Each large joint of our robot arm is open at the rear, and needs a cover that comes off for service. We need 18,000 a year.

Heights count from the joint's centre along its axis. The housing's rim is 116 mm across and slopes 18°, at height 39 on the axis. A foam gasket 2 mm thick lies on it and seals when squeezed to about 1.2 mm. Four hexagonal posts, 5.5 mm across flats, stand on a 101 mm circle at 45°, 135°, 225° and 315° from the rim's high side. Their tops are at 55.6, with M3 threads 10.6 mm deep. Shims of 0 to 1 mm under the posts' standoffs, chosen in each joint to set an encoder, move the tops by up to 0.5 mm either way.

Inside, a round board and plate of 109 mm diameter reach up to 42.6, or 43.1 on the thickest shims. Wires and a solenoid reach about 62 nearer the middle. People bump into the cover, and it must keep out dust and splashes.

People will knock against this cover, and 18,000 a year pay for a mould, so I mould it in PP, which is tough and needs no paint. The wall is 2.2 mm, with a 13 mm round shoulder and a slightly domed top at about 68, clear of the wires.

The edge follows the 18° rim, 1.3 mm above it along the axis. Square to the rim that is 1.24 mm, the squeezed gasket's height. A lip 2 mm proud of the housing stiffens the edge. The posts set the squeeze: the cover's bosses land on their tops, so tightening the screws further can't crush the foam. But the shims move the posts, and the foam's height with them, from 0.76 to 1.71 mm. At 1.71 mm it is squeezed by only 0.29 mm and may not seal. So I ask the posts' designer to make them 12.5 mm tall instead of 13, with threads 10.1 mm deep, and to set each on a washer that makes up 1 mm with its shim. Their tops then stay at 55.6, the height for which I draw the cover, and the foam at 1.24 mm. The small joints share these posts and shims, so they need the washers too. The model still has the 13 mm posts, without these washers; they must change before the cover is made. A socket 6.7 mm wide and 1.8 mm deep goes over each post and centres the cover.

Screw heads sit in drafted pockets. On the rim's low side these run out through the shoulder. The wall leans inward with 5° of draft and would come too near the plate, so I relieve it inside to leave 0.5 mm round the plate's edge. On the rim's low side that thins the wall to 1.6 mm.

CAD program (build123d, mm):

```python
"""Large cap."""

from math import cos, hypot, radians, sin, tan
from types import SimpleNamespace
from build123d import *

CLEAR = {2: 2.4, 3: 3.4, 4: 4.5, 5: 5.5, 6: 6.6, 8: 9}
DRAFT_ANGLE = 1.5
DRAFT = tan(radians(DRAFT_ANGLE))
RIM_TILT = 18
GEAR_SEAT = -18  # shoulder under the gear plate
STATOR_FRONT = -17
GASKET_T, GASKET_SQUEEZE = 2, 0.7  # self-adhesive closed-cell foam
CAP_WALL, CAP_LIP, CAP_LIP_H, CAP_RECESS_D = 2.2, 2, 3.2, 7
CAP_PAD_H, CAP_PAD_DRAFT = 0.6, 1  # of raised strips on the wall; this cap has none
CAP_SOCKET_D, CAP_SOCKET_DEPTH = 6.7, 1.8  # over each post
CAP_CLEAR, CAP_RUNOUT = 0.5, 4  # a leaning wall is relieved inside, round board and cooling plate
BOARD_T, COOLER_T = 1.6, 2
POSTS = (15, 5, 13)  # standoff under the board, spacer under the cooling plate, post under the cap; 12.5 and a washer that makes up 1 with the shim are to replace its 13
SHIM_T = 0.5  # under each standoff: ring and chip are measured, and 0 to 1 in steps of 0.05 sets the motor encoder's gap within 0.05
HUB_FLANGE, LINING_T, STAR_T, PRESSURE_T, WAVE_H, RETAINER_T = 3.1, 0.5, 1.5, 0.8, 1.2, 1  # the brake's clutch, from the top
CLUTCH_W = 3
BRAKE_CLEAR = 1
PIN_LENGTH = 9
SOLENOID = SimpleNamespace(d=15, h=16, nose=8, pitch=0.75, plunger=6, rod=2)
RING_T, READER_GAP, MOTOR_READER = 1.6, 0.4, (5, 5, 0.9)
SNAP_LAND = 1.8
TUBE_STOP = 2.3
BEARING_FLANGE = 0.8
P_CLIP_W = 6


def module_size(**given):
    """A size of joint, with the levels that follow from its given sizes."""
    s = SimpleNamespace(**given)
    s.front = -s.out + s.band / 2 + 0.3  # the housing's end
    s.gear_back = GEAR_SEAT - s.plate_t
    s.gear_face = s.gear_back - s.gear_length
    s.cam_back = s.gear_face + s.spline_t
    s.seal_r, s.seal_stop = s.gear_r + 1, s.front + 1 + s.seal_t
    s.plate_r = s.gear_r - 0.2
    s.snap_z = GEAR_SEAT - SNAP_LAND - s.snap[1]
    s.front_bearing_z = s.snap_z - s.front_bearing[2]
    s.stator_back = STATOR_FRONT + s.stator_length
    s.bulkhead = s.stator_back + s.winding_gap
    s.deck = s.bulkhead + s.bulkhead_t
    s.rear_stop = s.bulkhead + s.rear_bearing[2] + WAVE_H
    s.lip = s.rear_stop + s.lip_t
    s.post_seat = s.lip - 2.5
    s.post_z = s.post_seat + SHIM_T
    s.board_z = s.post_z + POSTS[0]
    s.board_top = s.board_z + BOARD_T
    s.ring_z = s.board_z - MOTOR_READER[2] - READER_GAP - RING_T
    s.hub_z, s.hub_r = s.lip + 0.5, s.sleeve_d / 2 + CLUTCH_W
    s.star_z = s.ring_z - HUB_FLANGE - LINING_T - STAR_T
    s.pressure_z = s.star_z - LINING_T - PRESSURE_T
    s.retainer_z = s.pressure_z - WAVE_H - RETAINER_T
    s.pin_r, s.rod_r = s.star_r - 0.5, s.star_r + SOLENOID.rod / 2 + 0.7
    s.pin_z = s.star_z - BRAKE_CLEAR - PIN_LENGTH
    s.pin_seat, s.boss_top = s.pin_z - 1, s.star_z - 0.6
    s.cooler_z = s.board_top + POSTS[1]
    s.cooler_top = s.cooler_z + COOLER_T
    s.cap_seat = s.cooler_top + POSTS[2] + CAP_WALL
    s.disc_z = s.cooler_top + BEARING_FLANGE + 0.7
    s.tube_start, s.tube_end = s.gear_face - s.flange_t + TUBE_STOP, s.disc_z + 7.5
    s.tube_r = s.tube_bearing[0] / 2
    s.reader_r = s.output_ring[1] / 2 + 4.9
    s.rear_anchor, s.front_anchor = s.output_ring[1] / 2 + 3.5, s.wire_bend + 2 + P_CLIP_W / 2  # from the axis to the P-clips
    s.gear_thread = s.bolt + 4.5
    s.cam_thread = s.cam_bolt_length - s.cam_web + 0.8
    return s


LARGE = module_size(
    name="Large", rated=113, peak=150, r=58, port_r=56.5, out=70, band=13, rim=39, blend=8, post_r=50.5, post_angles=(45, 135, 225, 315),
    cap_top=67.5, cap_dome=3, cap_shoulder=13, cap_draft=5, cap_lean=3, cap_screw=12, cap_pads=(),
    # size 25 strain wave gear with its crossed roller bearing
    gear_r=55, spline_r=42.5, flex_r=31.8, gear_length=34, spline_t=10, flex_t=3, plate_t=5, flange_t=8, land_r=45, seal_t=7,
    bolt=4, gear_bolts=12, gear_bolt_r=51, gear_bolt_start=15, gear_bolt_length=35, flange_bolts=16, flange_bolt_r=38.5, flange_bolt_length=25,
    # motor and shaft
    stator_r=45, stator_length=27, winding=5, winding_gap=1, rotor_r=30, rotor_bore_r=14, front_bearing=(30, 42, 7), rear_bearing=(25, 37, 7), clip=(28.6, 1.5),
    cam_bore_r=11.5, collar_r=19, cam_bolt=3, cam_bolt_r=15, cam_bolt_length=12, cam_web=6.5, nose=3.5, tail_r=12, shaft_bore_r=9.5, tube_bearing=(17, 23, 4), tube_bore_r=7.6,
    # the fixed bearing's outer ring: its light press, which in a JS7 band makes a K7 seat, and its snap ring's groove diameter, thickness and width
    bearing_press=0.005, snap=(43.2, 1.5, 2.3),
    # inside of the casting; the way of the motor's leads passes their plug
    sleeve_r=48, bulkhead_t=4, lip_t=1.8, rib_w=7.5, window=(17, 18), lead_way=(37, 9.5, 14),
    # brake, encoders and board
    sleeve_d=27, star_r=28, clutch_newtons=170, waves=4, wave_t=0.45, motor_ring=(26, 55), pole_pairs=64, track_r=24.3, output_ring=(28, 36),
    board_r=54.5, board_flat=46, cooler_flat=18.5, pad=(-36, 18, 30, 4),
    # wiring: where it rises beside the board, diameters of power, data and motor wires, the bus's bends and its P-clip, places of the plugs
    riser=51, wires=(2.2, 1.4, 2), wire_bend=9, p_clip=4, power_plug="Hirose DF63", motor_plug="Hirose DF63",
    plugs={"port power": (36.5, -13.5), "motor": (36.5, 0), "port data": (36.5, 13), "tube power": (25, -23), "tube data": (25, 19), "brake": (24, 27), "encoder": (36.5, -25),
           "wrist power": (36.5, 22)})
DOWN = (Align.CENTER, Align.CENTER, Align.MAX)


def polar(r, angles):
    return [(r * cos(radians(a)), r * sin(radians(a))) for a in angles]


def circle_of(r, angles, z):
    return [Pos(x, y, z) for x, y in polar(r, angles)]


def chamfered(profile):
    """The corners (r, z) of a half section; a third number breaks that corner."""
    points = []
    for k, (r, z, *broken) in enumerate(profile):
        if not broken:
            points.append((r, z))
            continue
        for other in (profile[k - 1], profile[(k + 1) % len(profile)]):
            share = broken[0] / hypot(other[0] - r, other[1] - z)
            points.append((r + (other[0] - r) * share, z + (other[1] - z) * share))
    return points


def section(profile, rounded=False):
    """A half section as a sketch; its marked corners are chamfered, or rounded."""
    with BuildSketch(Plane.XZ) as half:
        with BuildLine():
            Polyline([p[:2] for p in profile] if rounded else chamfered(profile), close=True)
        make_face()
        for r, z, radius in (p for p in profile if rounded and len(p) == 3):
            fillet(half.vertices().sort_by_distance((r, z, 0))[0], radius)
    return half.sketch


def turned(profile, rounded=False):
    with BuildPart() as body:
        revolve(section(profile, rounded), Axis.Z)
    return body.part


def holes(places, d, depth):
    """Holes that run down from each place."""
    with Locations(*places):
        Cylinder(d / 2, depth, align=DOWN, mode=Mode.SUBTRACT)


def rim_plane(s, above=0):
    return Plane(Pos(0, 0, s.rim + above) * Rot(0, -RIM_TILT, 0))


CAP_LIFT = GASKET_T - GASKET_SQUEEZE


def crown(s, inset):
    """A cap's drafted wall, round shoulder and dome, leaning a little with the rim."""
    waist, slope = s.rim + CAP_LIP_H, tan(radians(s.cap_draft))
    r, top, low = s.r + 0.5 - inset, s.cap_top - waist - inset, -s.r / 2
    corner = (r - (top - s.cap_dome) * slope, top - s.cap_dome)
    with BuildPart() as body:
        with BuildSketch(Plane.XZ) as half:
            with BuildLine():
                Polyline((0, top), (0, low), (r - low * slope, low), corner)
                TangentArc((0, top), corner, tangent=(1, 0))
            make_face()
            fillet(half.vertices().sort_by_distance((*corner, 0))[0], s.cap_shoulder - inset)
        revolve(axis=Axis.Z)
    return Pos(s.r * tan(radians(RIM_TILT)) * slope, 0, waist) * Rot(0, -s.cap_lean, 0) * body.part


def recess(reach):
    """The drafted pocket of a cap screw; with a long reach it runs out through the shoulder."""
    with BuildPart() as body:
        with BuildSketch(Plane.XY.offset(14)):
            with Locations((reach / 2, 0)):
                SlotCenterToCenter(reach, CAP_RECESS_D + 1.4)
        extrude(amount=-14, taper=3)
    return body.part


def cap_pad(s, angle, width, top):
    """A raised strip on the wall, from the lip upward."""
    with BuildPart() as pad:
        with BuildSketch(Plane(Rot(0, 0, angle) * Pos(s.r, 0, top))):
            Rectangle(8, width)
        extrude(amount=-top, taper=-CAP_PAD_DRAFT)
        add(crown(s, -CAP_PAD_H), mode=Mode.INTERSECT)
    return pad.part


def cap_skin(s):
    """Crown and lip, with the recesses of the screws."""
    with BuildPart() as skin:
        with Locations((s.r * tan(radians(RIM_TILT)) * DRAFT, 0, s.rim)):
            Cone(s.r + CAP_LIP + s.r * DRAFT, s.r + CAP_LIP - s.r * DRAFT, 2 * s.r)
        split(bisect_by=rim_plane(s, CAP_LIFT + CAP_LIP_H), keep=Keep.BOTTOM)
        fillet(skin.faces().filter_by(GeomType.PLANE).sort_by(Axis.Z)[-1].edges(), 1)
        add(crown(s, 0))
        for pad in s.cap_pads:
            add(cap_pad(s, *pad))
        split(bisect_by=rim_plane(s, CAP_LIFT))
        for angle in s.post_angles:
            with Locations(Rot(0, 0, angle) * Pos(s.post_r, 0, s.cap_seat)):
                add(recess(10 if s.rim + s.r * cos(radians(angle)) * tan(radians(RIM_TILT)) + 6 < s.cap_seat else 0.5), mode=Mode.SUBTRACT)
    return skin.part


def cap_room(s):
    """The inside of a cap, with a boss under each recess and a socket that pilots it on the post"""
    with BuildPart() as room:
        add(crown(s, CAP_WALL))
        clear, top = s.board_r + CAP_CLEAR, s.cooler_top + CAP_CLEAR
        add(turned([(0, 0), (clear + top * DRAFT, 0), (clear, top), (s.board_r - CAP_CLEAR, top + CAP_RUNOUT), (0, top + CAP_RUNOUT)]))
        for angle in s.post_angles:
            with BuildSketch(Plane(Rot(0, 0, angle) * Pos(s.post_r + 5, 0, s.cap_seat - CAP_WALL + 16))):
                SlotCenterToCenter(10, CAP_RECESS_D + 5)
            extrude(amount=-16, taper=3, mode=Mode.SUBTRACT)
        with Locations(*circle_of(s.post_r, s.post_angles, s.cap_seat - CAP_WALL)):
            r = CAP_SOCKET_D / 2
            add(turned([(r, 0), (r + 0.4, -CAP_SOCKET_DEPTH), (r + 1.5, -CAP_SOCKET_DEPTH), (r + 1.6, 0)]), mode=Mode.SUBTRACT)
    return room.part


s = LARGE

with BuildPart() as body:
    add(cap_skin(s))
    add(cap_room(s), mode=Mode.SUBTRACT)
    holes(circle_of(s.post_r, s.post_angles, s.cap_seat), CLEAR[3], CAP_WALL)

result = body.part
```
